A domed cover closes the back of a robot's elbow, over a servo motor and cable connectors. Seal that joint against splashes, grinding dust and welding smoke.

The cover's outline is two half circles of 57 mm radius, one above the other with centres 37 mm apart, joined by straight sides. Inward from this outline, the cover's rim is 4 mm wide and the housing's face 6.2 mm. Both widen to bosses at the screws. With the upper centre as origin, the four M4 screws are at (±50, -22), (0, 50) and (0, -89) mm. Both rims are milled flat. The motor warms the joint and spatter lands beside it. The cover comes off for service, and the seal should survive that.

The cover is opened again and again, so a loose flat gasket is better than sealant. Silicone keeps its spring beside a warm motor and under spatter. It is cut by laser from 1.5 mm sheet. The screws squeeze it to about 1.2 mm, a fifth of its thickness, which takes up small errors of the rims.

The outside follows the cover's outline, 114 x 151 mm. The band is 6 mm wide: it covers the cover's whole rim and stays on the housing's.

The screws lie so far in that their 4.5 mm holes would break through the inner edge of such a band. Each hole therefore has a round land of 11 mm, which leaves 3.25 mm of rubber on the inside. The lands are trimmed where they would pass the outline, so nothing shows. They also keep the gasket in place while the cover is offered up.

The part in build123d (millimetres):

```python
"""Head gasket. The origin lies 180 mm below the upper centre of the cover's outline."""

import math
from build123d import *

ELBOW_OFFSET = 180  # from the origin up to the upper centre
CLEAR = {3: 3.4, 4: 4.5, 5: 5.5, 6: 6.6, 8: 9, 10: 11, 16: 18}
GASKET_SHEET = 1.5


def tangents(rounds):
    """For each round, where the outline meets it, its middle, and where the outline leaves it."""
    heads = [math.atan2(d - b, c - a) - math.asin((s - r) / math.hypot(c - a, d - b)) for (a, b, r), (c, d, s) in zip(rounds, rounds[1:] + rounds[:1])]
    out = []
    for (u, v, r), come, go in zip(rounds, heads[-1:] + heads, heads):
        sweep = (go - come) % math.tau if r > 0 else -((come - go) % math.tau)
        out.append([(u + r * math.sin(t), v - r * math.cos(t)) for t in (come, come + sweep / 2, come + sweep)])
    return out


def wrapped(rounds, grow=0.0):
    """The face inside lines drawn taut round the circles, grown all round."""
    rounds = [(u, v, r + grow) for u, v, r in rounds]
    arcs, edges = tangents(rounds), []
    for (start, middle, end), following, (_, _, r) in zip(arcs, arcs[1:] + arcs[:1], rounds):
        edges += [Edge.make_three_point_arc(start, middle, end)] if r else []
        edges += [Edge.make_line(end, following[0])] if math.dist(end, following[0]) > 1e-4 else []
    return Face(Wire(edges))


HEAD_WALL = 6
HEAD_COVER_ROUNDS = [(0, 143, 57), (0, ELBOW_OFFSET, 57)]
HEAD_SCREWS = [(-50, 158), (50, 158), (0, 230), (0, 91)]
outside = wrapped(HEAD_COVER_ROUNDS)
inside = wrapped(HEAD_COVER_ROUNDS, -HEAD_WALL)
spots = HEAD_SCREWS
d = CLEAR[4]
land = 11

with BuildPart() as sheet:
    with BuildSketch():
        add(outside)
        add(inside, mode=Mode.SUBTRACT)
        with Locations(spots):
            if land:
                Circle(land / 2)
            Circle(d / 2, mode=Mode.SUBTRACT)
        add(outside, mode=Mode.INTERSECT)
    extrude(amount=GASKET_SHEET)

result = sheet.part
```
